Job: close the front of a 28 mm square stepper motor, hold its front bearing and centre the motor on its flange. The rotor runs only 0.1 mm from the stator, so alignment is the whole point.

From the flange's face, z = 0, the stator starts at z 6.5. It is 28 mm square with a 15 mm bore. Its coils stick out 2.4 mm toward you, between 17 and 23.8 mm diameter. The bearing is 5 × 11 × 5 mm; its inner ring is 6.9 across, its outer ring starts at 7.3, and it butts on the rotor's shoulder at z 7.5. The flange has a 22 mm recess, 1.8 deep.

Screws arrive from both sides on a 23 mm square, all M2.5: the flange's reach z 2.7, and those through the stator come down to z 3.5. Torque is 0.1 N m at most. Twenty a year.

Bearing and stator must share one axis, so both are located by the same boss. It is 14.96 mm in diameter and enters the stator's 15 mm bore by 1 mm. The 11 mm bearing seat is bored inside it, 5 mm deep, in the same clamping. That leaves 0.02 mm a side at the register, a fifth of the rotor's gap.

An 8.8 mm hole behind the seat leaves a shoulder for the outer ring and clears the inner one. Round the boss, a recess of 24.6 mm diameter and 3 mm depth gives the coils room.

On the front, a 21.96 mm pilot, 1.5 mm long, centres the motor in its flange. Four M2.5 threads run right through the 6.5 mm body and serve the screws from both sides, whose tips stay 0.8 mm apart. 6061 is milled from bar, carries heat from the coils to the flange and needs no tooling.

The model, in build123d:

```python
"""Motor front bell."""

from collections import namedtuple
from functools import cache
from build123d import *

UP = (0, 0, 1)
DOWN = (0, 0, -1)
SIDES = (-1, 1)
LEAD_IN = 0.3
Bearing = namedtuple("Bearing", "bore outer width inner")
Frame = namedtuple("Frame", "size corner pitch screw pilot pilot_l front stack rear notch bore boss coil_d coil_l bearing hub land shaft_l")
AXIS_MOTOR = Frame(28, 2, 23, 2.5, 22, 1.5, 6.5, 37, 9, 5, 15, 1, 24.6, 3, Bearing(5, 11, 5, 6.9), 6, 3.5, 7)


def at(point, out=UP):
    """A place on a face whose normal is out."""
    return Location(Plane(point, z_dir=out))


def level(spots, z):
    return [(x, y, z) for x, y in spots]


def boss(points, out, d, height):
    with Locations(*[at(p, out) for p in points]):
        Cylinder(d / 2, height, align=(Align.CENTER, Align.CENTER, Align.MIN))


def drill(points, out, d, depth):
    with Locations(*[at(p, out) for p in points]):
        Cylinder(d / 2, depth, align=(Align.CENTER, Align.CENTER, Align.MAX), mode=Mode.SUBTRACT)


def countersink(points, out, d, mouth):
    with Locations(*[at(p, out) for p in points]):
        Cone(d / 2, mouth / 2, (mouth - d) / 2, align=(Align.CENTER, Align.CENTER, Align.MAX), mode=Mode.SUBTRACT)


def seat(points, out, d, depth):
    """A reamed or bored hole with its lead-in."""
    drill(points, out, d, depth)
    countersink(points, out, d, d + 2 * LEAD_IN)


def rounded(w, d, r, z=0, centre=(0, 0)):
    with BuildSketch(Plane.XY.offset(z)) as sketch:
        with Locations(centre):
            RectangleRounded(w, d, r)
    return sketch.sketch


def motor_holes(frame):
    return [(i * frame.pitch / 2, j * frame.pitch / 2) for i in SIDES for j in SIDES]


def bell(frame, z0, z1, out):
    """What both end bells share: the square, a register in the stator's bore, room for the coils, and the shaft's way."""
    face = [(0, 0, z1 if out == UP else z0)]
    extrude(rounded(frame.size, frame.size, frame.corner, z0), z1 - z0)
    drill(face, out, frame.coil_d, frame.coil_l)
    boss([Vector(face[0]) - Vector(out) * frame.coil_l], out, frame.bore - 0.04, frame.coil_l + frame.boss)
    drill([(0, 0, z1 + frame.boss)], UP, frame.bearing.outer - 2.2, z1 - z0 + 2 * frame.boss)


@cache
def make_front_bell(frame):
    with BuildPart() as front:
        bell(frame, 0, frame.front, UP)
        boss([(0, 0, 0)], DOWN, frame.pilot - 0.04, frame.pilot_l)
        drill([(0, 0, 0)], UP, frame.bearing.outer - 2.2, frame.pilot_l)
        seat([(0, 0, frame.front + frame.boss)], UP, frame.bearing.outer, frame.bearing.width)
        drill(level(motor_holes(frame), 0), DOWN, frame.screw, frame.front)
    return front.part


big = AXIS_MOTOR

result = make_front_bell(big)
```
